This lid closes the latch side of a pluggable fibre module and carries the post that locks it into its cage. Sizes in mm from the nose front (x), middle (y) and latch face (z).

1. Post: square face at x=11.7, within 2.65 long, 2.6 wide, 0.65 high; holds 90 N towards the rear.
2. Base: seam z=−1.65, inner walls 12.1 apart there; nose block up to z=0.8 over x=3.05–8.3; rear rails from x=45.5, sloping 12°, 0.7 above the seam at x=46.3.
3. Two M1.4 screws, heads 2.2, at x=5.95, y=±4.55.
4. Handle axle 1.3 at x=1.7, z=0.72, with 7.0 wide cams in its middle.
5. A rocker, 4.7 wide, up to z=1.15, raises pads at x=9.2–10.5, y=±1.45 to ±2.4.
6. Board, 11.6 wide, is pushed up to z=−2.25.
7. Earthing band, 0.08 thick, x=13.7–19.25, hooks in at y=±2.05. Label, 23.6 x 9.7, sunk at x=32.35.
8. No seam gap over 7 mm long.
9. Yearly need: 300,000.

The 90 N decides that the post is part of the lid itself. It is a triangle with a root of about 2.7 mm², so the load shears it at 33 MPa, which zinc bears easily. The lid is die-cast and nickel plated, and has no undercut, so a plain two-plate die makes it.

The nose plate is 1.2 mm thick and leaves 0.7 mm under the screw heads. Its two lugs stand 7.3 mm apart, clear of the cams. Their axle slots open downwards, so the lid drops over the handle.

At the rear, two toes wedge under the rails and replace a second pair of screws. Along each side a tongue reaches 0.6 mm below the seam. It sets the board's height, and its six ribs, 6 mm apart, are crushed 0.03 mm against the base's wall to close the seam. Between the tongues, under the label, the lid is 0.75 mm. Pockets take the band's hooks.

The part in FreeCAD (millimetres):

```python
"""Cover, latch face up at z = 10.5 (BELLY), where the brief has z = 0; x and y are the brief's."""

import FreeCAD as App
import Part
from FreeCAD import Vector
from math import cos, radians, sin, tan

LENGTH, WIDTH, HEIGHT, EDGE_R = 56.7, 13.5, 8.5, 0.4
STOP = LENGTH - 47.5                    # the nose's shoulder, which meets the cage
BACK = 2.0                              # the module's top face, here underneath
BELLY = BACK + HEIGHT
NOSE_W = 13.7
NOSE_TOP, NOSE_LOW = BELLY + 2.0, BACK - 1.0
NECK_L, NECK_W, NECK_R = 3.45, 12.4, 0.35                   # the nose is narrower between the bail's arms
COVER_END, RAIL_X, RAIL_IN = LENGTH - 10.4, (45.5, LENGTH - 1.9), 6.08
CATCH_X, CATCH_L, CATCH_W, CATCH_H = LENGTH - 45, 2.1, 2.2, 0.55
DRAFT, GAP = 1, 0.1                     # GAP: the play that outlasts a casting's tolerance
LUG_GAP, NOTCH_X, NOTCH_W = 7.3, 4.2, 5.6
BED_W, BED_X, BED_DEPTH = 5.3, (13.35, 13.9), 0.15          # where the cage's tongue lies; it ramps up over BED_X
TONGUE_X, TONGUE_W, OPENING_X = 10.1, 2.0, 10.95            # the lifter's opening, and the tongue that reaches into it
SEAM, BLOCK_TOP, BLOCK_X = BELLY - 1.65, BELLY + 0.8, (3.05, 8.3)
TOE_H, TOE_LAND, TOE_RAMP = 0.7, 0.3, 12                    # the cover's toes wedge under the rails
LAP_X, LAP_PLAY = 13.6, 0.05            # the cover's tongues lap inside the walls, from here to the bulkhead
CONTACTS, CONTACT_PITCH, CONTACT_D = 6, 6.0, 0.6            # ribs on each tongue, under a quarter wave apart at 10 GHz
BITE = 0.03                             # what toes and contact ribs are crushed by
LEDGE_IN = 5.3
BULKHEAD_X = COVER_END - 0.8
SCREW_X = 5.95
SCREW_Y = 4.55
SEAT_D = 2.45
SCREW_D = 1.4
HEAD_H = 0.5
SCREW_SEAT = NOSE_TOP - HEAD_H
CARD_W = 9.2
CARD_Z = BELLY - 2.25                   # the face toward the belly
BOARD_X = (23.4, 45.2)
GUIDE_W = CARD_W + 0.1                  # between the base's cheeks, which centre the card
PLAY = 0.07                             # a side, in both pivots
AXLE_D = 1.3
AXLE = (1.7, 0, BELLY + AXLE_D / 2 + PLAY)
CHANNEL_W = 5.1
STRIP, BEND_R = 0.08, 0.4
SEAT_END = 19.4
RELIEF_X, RELIEF, BACK_RELIEF = 10.7, 0.3, 0.05             # groove that the fingers' tips sink into
HOOK_X = 18.15
HOOK_Y = 2.45
HOOK_POCKET_Y = 1.5
WINDOW_Y = (4.6, 6.0)
BARB_X, BARB_ANGLE, BARB_LEG = (16.35, 17.95), 35, 0.85
BARB_TIP_Y = WINDOW_Y[0] + (BEND_R + STRIP) * sin(radians(BARB_ANGLE)) + BARB_LEG * cos(radians(BARB_ANGLE))
LABEL_X = 32.35
LABEL_L = 23.6
LABEL_W = 9.7
RECESS = 0.15
SIDES = (1, -1)


def across(width, middle=0):
    return middle - width / 2, middle + width / 2


def outline(xs, ys, z, r=0):
    """A rectangular wire at height z, its corners rounded by r."""
    (x0, x1), (y0, y1) = sorted(xs), sorted(ys)
    if not r:
        return Part.makePolygon([Vector(x, y, z) for x, y in ((x0, y0), (x1, y0), (x1, y1), (x0, y1), (x0, y0))])
    corners = ((x1 - r, y1 - r, 0), (x0 + r, y1 - r, 90), (x0 + r, y0 + r, 180), (x1 - r, y0 + r, 270))
    arcs = [Part.makeCircle(r, Vector(x, y, z), Vector(0, 0, 1), a, a + 90) for x, y, a in corners]
    edges = []
    for arc, following in zip(arcs, arcs[1:] + arcs[:1]):
        edges += [arc, Part.makeLine(arc.Vertexes[-1].Point, following.Vertexes[0].Point)]
    return Part.Wire(edges)


def block(xs, ys, zs, r=0, draft=0):
    """A rectangle at zs[0], drawn to zs[1] and narrowing by the draft."""
    start = outline(xs, ys, zs[0], r)
    if not draft:
        return Part.Face(start).extrude(Vector(0, 0, zs[1] - zs[0]))
    inset = abs(zs[1] - zs[0]) * tan(radians(draft))
    (x0, x1), (y0, y1) = sorted(xs), sorted(ys)
    end = outline((x0 + inset, x1 - inset), (y0 + inset, y1 - inset), zs[1], r - inset if r else 0)
    return Part.makeLoft([start, end], True, True)


def prism(points, ys):
    """A side view (x, z), drawn from ys[0] to ys[1]."""
    wire = Part.makePolygon([Vector(x, ys[0], z) for x, z in points + points[:1]])
    return Part.Face(wire).extrude(Vector(0, ys[1] - ys[0], 0))


def bar(xs, width, zs, r, y=0):
    """A rounded section, drawn along x."""
    box = Part.makeBox(xs[1] - xs[0], width, zs[1] - zs[0], Vector(xs[0], y - width / 2, zs[0]))
    return box.makeFillet(r, [e for e in box.Edges if e.BoundBox.XLength > 0.01])


def slot(centre, d, ys):
    """A round-ended seat for a pin along y, open down."""
    x, z, r = centre[0], centre[2], d / 2
    left, right = Vector(x - r, ys[0], z), Vector(x + r, ys[0], z)
    arc = Part.Arc(left, Vector(x, ys[0], z + r), right).toShape()
    sides = Part.makePolygon([right, right - Vector(0, 0, d), left - Vector(0, 0, d), left])
    return Part.Face(Part.Wire([arc] + sides.Edges)).extrude(Vector(0, ys[1] - ys[0], 0))


def wall_y(z):
    """Half the trough's width at that height."""
    return RAIL_IN - (BELLY - z) * tan(radians(DRAFT))


def outside():
    """The outer form, with the nose's top edges rounded."""
    neck = block((0, NECK_L + 1), across(NECK_W), (NOSE_LOW, NOSE_TOP))     # runs on into the wider part
    rounded = [e for e in neck.Edges if e.CenterOfMass.x < NECK_L - GAP and e.CenterOfMass.z > BACK]
    neck = neck.makeFillet(NECK_R, rounded)
    nose = block((NECK_L, STOP), across(NOSE_W), (NOSE_LOW, NOSE_TOP))
    nose = nose.makeFillet(0.2, [e for e in nose.Edges if e.BoundBox.ZMin > NOSE_TOP - 0.01])
    width, low, high = WIDTH - 2 * STRIP, BACK + STRIP, BELLY - STRIP       # the collar lies flush in its seat
    return (
        nose.fuse(neck)
        .removeSplitter()
        .fuse(bar((STOP, RELIEF_X), width - 2 * RELIEF, (low + BACK_RELIEF, high - RELIEF), BEND_R))
        .fuse(bar((RELIEF_X, SEAT_END), width, (low, high), BEND_R))
        .fuse(bar((SEAT_END, LENGTH), WIDTH, (BACK, BELLY), EDGE_R))
        .removeSplitter()
    )


def ramp(x, bite=0):
    """A point of the slope under the rails, which draws the toes down."""
    return x, SEAM + TOE_H + bite + (COVER_END - x) * tan(radians(TOE_RAMP))


def seam(gap, toe):
    """Side view of the cover's share of the outer form; gap is the play at its steps, toe the top of its toes from the rear."""
    front, rear = BLOCK_X
    return [(-1, BELLY + gap), (front - gap, BELLY + gap), (front + 0.05 - gap, BLOCK_TOP), (rear - 0.15 + gap, BLOCK_TOP),
            (rear + gap, SEAM), (toe[0][0], SEAM), *toe, (RAIL_X[0] - 2 * gap, NOSE_TOP + 1), (-1, NOSE_TOP + 1)]


sunk, top = BELLY - BED_DEPTH, BELLY + CATCH_H
land = [ramp(COVER_END, BITE), ramp(COVER_END - TOE_LAND, BITE)]
cover = (
    outside()
    .common(prism(seam(GAP, land + [(RAIL_X[0] - 1.5 * GAP, land[1][1])]), across(NOSE_W + 1)))
    .fuse(block((BULKHEAD_X - 1, COVER_END), across(2 * RAIL_IN - 0.3), (SEAM, BELLY)))
    .cut(prism([(COVER_END - 0.3, BELLY), (COVER_END, BELLY), (COVER_END, BELLY - 0.3)], across(WIDTH)))
)

# inside: hollow, rear bulkhead, tongues that lap the seam and set the card's height, contact ribs
hollow = block((SEAT_END + 0.8, BULKHEAD_X), across(2 * LEDGE_IN - 0.1), (SEAM, BELLY - 0.9), 0.8, 3)
cover = cover.cut(hollow.makeFillet(0.4, [e for e in hollow.Edges if e.BoundBox.ZMin > BELLY - 0.91]))
cover = cover.fuse(block((BULKHEAD_X, COVER_END), across(GUIDE_W - 2 * GAP), (SEAM, CARD_Z + 0.1)))
for s in SIDES:
    cover = cover.fuse(
        block((LAP_X, BOARD_X[1]), (s * (LEDGE_IN - 0.05), s * (wall_y(SEAM) - LAP_PLAY)), (SEAM, CARD_Z), draft=DRAFT)
    )
rib_h = SEAM - CARD_Z
ribs = []
for i in range(CONTACTS):
    x = (LAP_X + BOARD_X[1]) / 2 + (i - (CONTACTS - 1) / 2) * CONTACT_PITCH
    for s in SIDES:
        foot = Vector(x, s * (wall_y(SEAM) + BITE - CONTACT_D / 2), SEAM)
        ribs.append(
            Part.makeCone(CONTACT_D / 2, CONTACT_D / 2 - rib_h * tan(radians(4)), rib_h, foot, Vector(0, 0, -1))
        )
cover = cover.multiFuse(ribs)

# nose plate: lugs, lever channel, the axle's slot with its lead-in, screw seats
cover = (
    cover.cut(block((-1, NECK_L + GAP), across(LUG_GAP), (BELLY, NOSE_TOP), 0.25))
    .cut(block((0, NOTCH_X), across(NOTCH_W), (BELLY, NOSE_TOP), 0.25))
    .removeSplitter()
)
rim = [
    e for e in cover.Edges
    if e.BoundBox.ZMin > NOSE_TOP - 0.01
    and e.CenterOfMass.x < NOTCH_X + GAP
    and abs(e.CenterOfMass.y) < LUG_GAP / 2 + GAP
]
cover = (
    cover.makeFillet(0.2, rim)
    .cut(block((NECK_L, TONGUE_X), across(CHANNEL_W + 0.1), (SEAM, NOSE_TOP - 0.65), draft=DRAFT))
    .cut(slot(AXLE, AXLE_D + 2 * PLAY, across(NOSE_W)))
    .cut(prism([(AXLE[0] - 0.95, BELLY), (AXLE[0] + 0.95, BELLY), (AXLE[0], BELLY + 1.25)], across(NOSE_W)))
)
for s in SIDES:
    cover = cover.cut(Part.makeCylinder(SCREW_D / 2 + 0.1, NOSE_TOP - BELLY, Vector(SCREW_X, s * SCREW_Y, BELLY)))
    cover = cover.cut(Part.makeCylinder(SEAT_D / 2, HEAD_H, Vector(SCREW_X, s * SCREW_Y, SCREW_SEAT)))

# island between the collar's flaps
edge = [(STOP, BED_W / 2 + 0.35), (BED_X[1], BED_W / 2 + 0.35), (BED_X[1] + 0.5, HOOK_Y), (SEAT_END, HOOK_Y)]
points = [Vector(x, -y, BELLY) for x, y in edge] + [Vector(x, y, BELLY) for x, y in edge[::-1]]
island = Part.Face(Part.makePolygon(points + points[:1])).extrude(Vector(0, 0, -STRIP - RELIEF))
cover = cover.fuse(island)

# bed of the cage's tongue, and the lifter's opening
cover = cover.cut(prism([(STOP, sunk), (BED_X[0], sunk), (BED_X[1], BELLY), (STOP, BELLY)], across(BED_W)))
cover = cover.cut(block((STOP, TONGUE_X), across(BED_W), (SEAM, BELLY)))
for s in SIDES:
    half = (s * TONGUE_W / 2, s * BED_W / 2)
    cover = cover.cut(block((STOP, OPENING_X), half, (SEAM, BELLY)))
    cover = cover.cut(prism([(BED_X[0] - 0.5, sunk), (BED_X[0] - 0.5, sunk - 0.25), (BED_X[0], sunk)], half))
    # pockets: the collar's hook wraps a round shoulder, its barb stands against the outer wall
    pocket = (HOOK_X - 0.15, SEAT_END)
    cover = (
        cover.cut(block(pocket, (s * HOOK_POCKET_Y, s * HOOK_Y), (BELLY, BELLY - 0.85), 0.15))
        .fuse(bar(pocket, 3 * BEND_R, (SEAM + GAP, BELLY - STRIP), BEND_R, s * (HOOK_Y + BEND_R / 2)))
        .cut(block((BARB_X[0] - 0.1, BARB_X[1] + 0.1), (s * WINDOW_Y[0], s * BARB_TIP_Y), (BELLY, BELLY - 0.8), 0.1))
    )

# catch: SFF-8432 latch post
points = [
    Vector(CATCH_X, -CATCH_W / 2 - 0.15, sunk),
    Vector(CATCH_X + CATCH_L + 0.15, 0, sunk),
    Vector(CATCH_X, CATCH_W / 2 + 0.15, sunk),
]
post = Part.Face(Part.makePolygon(points + points[:1])).extrude(Vector(0, 0, top - sunk))
post = post.makeFillet(0.2, [e for e in post.Edges if e.BoundBox.ZLength > 0.01])
cover = (
    cover.fuse(post)
    .cut(prism([(CATCH_X + 0.45, top), (CATCH_X + CATCH_L, BELLY + 0.05), (CATCH_X + CATCH_L, top)], across(CATCH_W)))
    .cut(block(across(LABEL_L + 0.9, LABEL_X), across(LABEL_W + 0.9), (BELLY, BELLY - RECESS), 0.8, 20))
)

result = cover.removeSplitter()
Part.show(result)
```
